- Connects a walking robot's knee assembly to a commercial prosthetic foot.
- Both neighbours are clamps for 34 mm tube. Measured down from the knee axis, the upper clamp's stop is at 150 mm and the foot adapter's at 375 mm.
- The upper clamp grips 31 mm of the tube, the lower one 20 mm.
- Load: 700 N when the robot stands on this leg. Allow three times that on landing, acting at the ball of the foot, 130 mm ahead of the tube.
- It swings about the knee at up to 516°/s, so weight counts.
- Used indoors; four needed a year.

The clamps settle the outside diameter, 34 mm, and the length, 375 − 150 = 225 mm. What remains is wall and material.

Landing gives 2.1 kN × 130 mm = 273 N m. With a 2 mm wall the tube's section modulus is 1,520 mm³, so bending reaches 180 MPa, and compression adds 10. Aluminium 7075-T6 carries that with more than a factor of two in hand. The tube weighs about 130 g; the same tube in steel would weigh nearly three times as much.

It stays a plain tube. Cross holes would weaken it beside the clamps, and without them the foot can be turned to any angle before it is tightened. Making it is one saw cut at each end, then tumbling to take off the burrs.

The model, in CadQuery:

```python
"""Shin tube. z = 0 is its upper end, at the upper clamp's stop, 150 mm below the knee axis; z points up."""

import cadquery as cq

TUBE_D, TUBE_WALL, TUBE_LEN = 34, 2, 225                   # prosthetic tube

tube = (
    cq.Workplane("XY")
    .circle(TUBE_D / 2)
    .circle(TUBE_D / 2 - TUBE_WALL)
    .extrude(-TUBE_LEN)
)

result = tube
```
